- What it does: catches grit, staples and drips that fall through a tray arm's slot in a sorting robot, and leads them past the electrics and out below.
- Datum: y outward from the robot's centreline, z from the floor, x from the arm's middle plane.
- Deck: underside at z 172.5, with a 12 mm slot from y 60 to the deck's edge at y 166.
- Arm: 8 mm thick, with a round boss of 12 mm radius about the hinge at y 145, z 150.
- Hinge shaft: 10 mm, running away to one side (-x) and already in place when this part is fitted from below.
- Bearing block: on the other side, face at x 5.2, 36 mm wide, down to z 138, with its two lower corners rounded 12 mm.
- Body side: inner face at y 184 at z 150, leaning outward below that, with a slot that ends at z 138.
- Floor plate: z 15.5 to 18.5, with a 15 mm hole at y 176.
- Needed: 40 a year.

The trough has to wrap round a moving arm, a shaft and a bearing block, and end in a pipe. Printed PA12 makes that in one piece with 1.5 mm walls.

- The channel is 13 mm wide inside, 2.5 mm clear of each side of the arm.
- The floor falls from z 168 at y 58 to z 112 at y 182, about 24°, so that grit slides as well as liquid. Under the hinge it stays about 7 mm clear of the arm's boss.
- The outer end is open above z 124, under the slot in the body's side, to catch what drops in there too. The body's inner face at the slot's lower end is at y 191, so an upright end wall that stops at y 183.5 would miss what drops in the last 7.5 mm, and that would land on the floor plate. The end wall therefore leans out from y 182 at its foot to y 192 at z 124 and ends there, since at z 136 the body leaves no room for it. Its inner edge lies 1 mm beyond the body's inner face at the slot's lower end, and the gutter stays over 1.5 mm clear of the body. A drip that clings to the body's inner face can still run down outside the gutter.
- A drain with a 10 mm bore runs down through the floor plate and ends 2 mm below it.
- The wall on the shaft's side has a 12 mm slot that is open at the top, so the gutter lifts into place round the shaft.
- On the other side the wall is cut away for the bearing block, which closes the channel there. The cut-out's lower corners are rounded 12 mm like the block's. Square ones would each leave a hole about 6 mm across, and the uphill one would start level with the gutter's floor: drips and grit could get out there onto the electrics. The rounded cut-out leaves a wall nearly 4 mm high along the floor and a gap of about 1 mm round the block.
- Two lugs take tapping screws through the deck.

CAD program (CadQuery, mm):

```python
"""Rear gutter."""

import cadquery as cq

FAR = 600
PILOT = {2.2: 1.7, 2.9: 2.3}
LEAD_IN = 0.5
PLATE, SHEET = 3, 2  # thickness of deck and floor plate; how far the drain ends below the floor plate
SKIRT_Z = 10
TOP_Z = 183
WALL = 2.5
TAPE = 0.5
SHELL_OUT = WALL + TAPE  # the body has an outer skin taped to an inner one
SHELL_IN = SHELL_OUT + WALL
LIP_PLAY = 1  # over and under the inner skin's top lip, which lies between the body's top and the deck
BOSS_D, BOSS_L = 9, 9
PAN_Z = SKIRT_Z + SHELL_IN
DECK_TOP = TOP_Z - SHELL_IN - 2 * LIP_PLAY
DECK_Z = DECK_TOP - PLATE
DECK_OUTLINE = [(182, 138), (158, 166)]
GUTTER_W, GUTTER_WALL, GUTTER_FLOOR, GUTTER_LIP_Y, GUTTER_LIP_Z = 13, 1.5, [(58, 168), (182, 112)], 192, 124  # under each arm's slot; its floor falls to a drain through the pan, and its end wall leans out to the lip
DRAIN_Y = 176
DRAIN_D = 10
GUTTER_LUGS = [(-12, 128), (12, 82)]
HINGE_Y = 145
HINGE_Z = 150
HINGE_D = 10
ARM_X = 134
HINGE_BUSH = (10, 12, 15, 18)
HINGE_BLOCK = (36, 14)


def gutter():
    """It hangs under the deck round the arm, and leads what falls through the slot past the electrics to the floor. Here x counts from the robot's middle, so the arm's middle plane is at x 134."""
    (top_y, top_z), (low_y, low_z) = GUTTER_FLOOR
    outer = GUTTER_W + 2 * GUTTER_WALL
    section = [(top_y, top_z), (low_y, low_z), (GUTTER_LIP_Y, GUTTER_LIP_Z), (DECK_OUTLINE[1][1] + 3, DECK_Z), (top_y, DECK_Z)]
    arm_plane = cq.Workplane("YZ", origin=(ARM_X, 0, 0))
    deck_plane = cq.Workplane("XY", origin=(0, 0, DECK_Z))

    body = (
        arm_plane.polyline(section).close()
        .offset2D(GUTTER_WALL, "intersection")
        .extrude(outer / 2, both=True)
        .cut(deck_plane.rect(FAR, FAR).extrude(FAR))
    )
    drain = (
        cq.Workplane("XY", origin=(ARM_X, DRAIN_Y, PAN_Z - SHEET))
        .circle(DRAIN_D / 2 + GUTTER_WALL)
        .extrude(low_z + 8 - PAN_Z)
        .faces("<Z").edges().chamfer(LEAD_IN)
    )
    body = body.union(drain)
    for x, y in GUTTER_LUGS:
        lug = deck_plane.center(ARM_X + x / 2, y).slot2D(abs(x) + BOSS_D, BOSS_D).extrude(-BOSS_L)
        body = body.union(lug)

    channel = arm_plane.polyline(section).close().extrude(GUTTER_W / 2, both=True)
    mouth = (
        cq.Workplane("XY", origin=(ARM_X, low_y, GUTTER_LIP_Z))
        .box(GUTTER_W, 40, 50, centered=(True, True, False))  # open toward the slot in the cover
    )
    body = body.cut(channel.union(mouth))

    hinge_block = (
        cq.Workplane("YZ", origin=(ARM_X, HINGE_Y, HINGE_Z - HINGE_BUSH[1] - 1 + FAR / 2))
        .rect(HINGE_BLOCK[0] + 1, FAR)
        .extrude(outer)
        .edges("|X").fillet(HINGE_BUSH[1])  # the hinge block is the wall here; the lower corners are rounded like its own
    )
    hinge_slot = (
        arm_plane.center(HINGE_Y, DECK_Z)
        .slot2D(2 * (DECK_Z - HINGE_Z) + HINGE_D + 2, HINGE_D + 2, 90)
        .extrude(-outer)
    )
    drain_bore = (
        cq.Workplane("XY", origin=(ARM_X, DRAIN_Y, GUTTER_LIP_Z))
        .circle(DRAIN_D / 2)
        .extrude(-FAR)
    )
    pilots = (
        deck_plane.pushPoints([(ARM_X + x, y) for x, y in GUTTER_LUGS])
        .circle(PILOT[2.9] / 2)
        .extrude(-BOSS_L)
    )
    return body.cut(hinge_block).cut(hinge_slot).cut(drain_bore).cut(pilots)


result = gutter()
```
